When a server is lifted off its rail, the empty middle member must stay out. This lever under that member locks it. Datum (mm): x and y from its pivot, y rearward, z from the server's side.
- Member's floor: z 5.5–6.7, with an opening at x −7 to 1, y 27–35.5. Pivot: 4 mm shoulder.
- Catch a fixed tab above the floor: x −1.25 to 0.25, front face at y 38, lower edge z 7.0; 200 N. Ceiling z 8.5.
- The inner member's wall at x 8.07 holds the lever open until it has passed. Then the middle member's side wall, x 11.7 at z 5.45, stops its swing.
- When shut, a 4 mm pin on the inner member, x −2.4, y −24.5, top z 2.7, must click behind the lever and draw it along.
- Spring: 1.4 mm wire hook at x 2.75, y 23.8, pressing toward +x. Its other hook stands in the member's floor at x −3.6, y 23.7.
- Finger release from below, in front of the pivot. Stay above z 1.2.
- 60,000 a year.

The lever lies below the floor and its target above, so a pawl is bent up through the opening to z 8.2. Its nose lies 0.25 mm above the floor behind the opening, so it can't sink under the tab. Locked, the lever has swung 4.5°, and the pawl stands 1.3 mm in front of the tab. Its end is ground square to the slide in that position, so a push meets a flat face: about 1.5 × 1.2 mm, 111 MPa at 200 N. The push passes some 0.5 mm beside the pivot, so spring and friction have to keep the lever in; that needs a test.

The rear arm reaches x 8.07, where the inner member's wall holds it. In front, a tab 10 mm long is bent down to z 1.6. It serves the finger, and the pin clicks behind its square rear end; the lower corner in front is rounded.

The lever is 1.5 mm DC01 from a progressive die, case hardened after grinding and zinc plated. About 6.3 mm from pivot to edge leaves ample steel round the 4.2 mm hole.

The model, in CadQuery:

```python
"""Middle lock, as the inner member holds it open. Here z counts from the lever's underside, 3.95 mm above the server's side."""

import cadquery as cq
from math import atan2, cos, degrees, hypot, radians, sin

T, OUTER_T, THICK = 1.2, 1.5, 10  # strip of the two moving members and of the outer one; chassis to brackets
RACE_R = 1.53
INNER_ROW = 10.8
FLOOR_TOP = 6.7
FLOOR_HALF = 5.5
FLOOR_Z = FLOOR_TOP - T
PASS = 0.3  # room between pieces that pass or enter each other
LEVER_T, LEVER_HOLE, LEVER_GAP = 1.5, 4.2, 0.05
LEVER_R = 0.75  # inside radius of the levers' tabs
LOCK_SWING = 4.5
LOCK_EYE = 6.7  # half its width at the rivet, which stands 1.5 diameters from the edge
PAWL_END, PAWL_L, PAWL_SKEW, PAWL_TOP = (-1.8, 36.5), 8, 12, THICK - OUTER_T - PASS
PAWL_FACE = PAWL_END[1] + 0.2  # its end is ground to lie flat on the fixed tab when locked, so that a push meets no slope
LOCK_Z = FLOOR_Z - LEVER_GAP - LEVER_T
NOSE_L, NOSE_Z = 2.5, FLOOR_TOP + 0.25  # the pawl's end lies over the middle member, so that it can't sink under the tab
THUMB_END, THUMB_L, THUMB_SKEW, THUMB_Z, THUMB_R = (1, -26), 10, 9, 1.6, 1.2  # the tab for the finger, on the lock's front arm
LOCK_WIRE = 1.4
LOCK_BOW = 2.75
LOCK_LEG = 21
HOOK_HOLE = 1.7
LOCK_SLOT = (LOCK_BOW - (HOOK_HOLE - LOCK_WIRE) / 2, LOCK_LEG + 1.6, 4.4, HOOK_HOLE)
INNER_WALL = INNER_ROW - RACE_R - T


def block(x, y, z):
    """A box between two values on each axis."""
    return (
        cq.Workplane("XY")
        .box(abs(x[1] - x[0]), abs(y[1] - y[0]), abs(z[1] - z[0]), centered=False)
        .translate((min(x), min(y), min(z)))
    )


def bent_tab(t, r, width, leg):
    """A bend with its leg: it starts on the underside of a sheet at the origin, runs toward +x and turns up."""
    s, c = sin(radians(45)), cos(radians(45))
    return (
        cq.Workplane("XZ")
        .moveTo(0, 0)
        .threePointArc(((r + t) * s, (r + t) * (1 - c)), (r + t, r + t))
        .lineTo(r + t, r + t + leg)
        .lineTo(r, r + t + leg)
        .lineTo(r, r + t)
        .threePointArc((r * s, r + t - r * c), (0, t))
        .close()
        .extrude(width / 2, both=True)
    )


def ahead(start, mm, angle):
    """The point so far from start, at an angle from +y toward -x."""
    return start[0] - mm * sin(radians(angle)), start[1] + mm * cos(radians(angle))


PAWL, PAWL_LEG = [ahead(PAWL_END, -mm, -PAWL_SKEW) for mm in (NOSE_L, PAWL_L)], PAWL_TOP - LOCK_Z - LEVER_T - LEVER_R
THUMB, THUMB_LEG = (THUMB_END, ahead(THUMB_END, -THUMB_L, THUMB_SKEW)), LOCK_Z - THUMB_Z - LEVER_R
LOCK = [(*THUMB[1], 0), (*ahead(THUMB[1], 3.7, THUMB_SKEW - 90), 1.5), (LOCK_EYE, 0, 10), (5.2, 34, 5), (INNER_WALL, 43, 3), (INNER_WALL, 47.5, 0.8), (-1, 47.5, 1.5),
        (-1, PAWL[0][1] + 1.5, 0), *[(*p, 0) for p in PAWL], (-1.6, 25.5, 1.5), (-1.6, 20, 5), (-LOCK_EYE, 0, 10), (*THUMB_END, 0)]


def lever(outline, slot):
    points = [p[:2] for p in outline]
    flat = cq.Sketch().polygon([*points, points[0]])
    for x, y, r in outline:
        if r:
            flat = flat.reset().vertices(cq.selectors.NearestToPointSelector((x, y, 0))).fillet(r)
    return (
        cq.Workplane("XY")
        .placeSketch(flat)
        .extrude(LEVER_T)
        .pushPoints([(0, 0)])
        .circle(LEVER_HOLE / 2)
        .cutBlind(LEVER_T)
        .pushPoints([slot[:2]])
        .slot2D(*slot[2:], 90)
        .cutBlind(LEVER_T)
    )


def lever_tab(root, leg, down=False):
    """A tab bent from the edge between two corners of a lever's outline."""
    (x0, y0), (x1, y1) = root
    tab = bent_tab(LEVER_T, LEVER_R, hypot(x1 - x0, y1 - y0), leg)
    if down:
        tab = tab.rotate((0, 0, 0), (1, 0, 0), 180).translate((0, 0, LEVER_T))
    return (
        tab.rotate((0, 0, 0), (0, 0, 1), degrees(atan2(x0 - x1, y1 - y0)))
        .translate(((x0 + x1) / 2, (y0 + y1) / 2, 0))
    )


nose = (
    block((LEVER_R, LEVER_R + LEVER_T), (-NOSE_L, 0), (NOSE_Z - LOCK_Z, PAWL_TOP - LOCK_Z))
    .rotate((0, 0, 0), (0, 0, 1), 180 - PAWL_SKEW)
    .translate((*PAWL[0], 0))
)
grind = (
    block((-FLOOR_HALF, FLOOR_HALF), (PAWL_FACE, PAWL_FACE + NOSE_L), (FLOOR_TOP - LOCK_Z, THICK))
    .rotate((0, 0, 0), (0, 0, 1), LOCK_SWING)
)

lock = lever(LOCK, LOCK_SLOT).union(lever_tab(THUMB, THUMB_LEG, down=True))
lock = lock.edges("<Z").edges("<Y").fillet(THUMB_R)
lock = lock.union(lever_tab(PAWL, PAWL_LEG)).union(nose).cut(grind)

result = lock
```
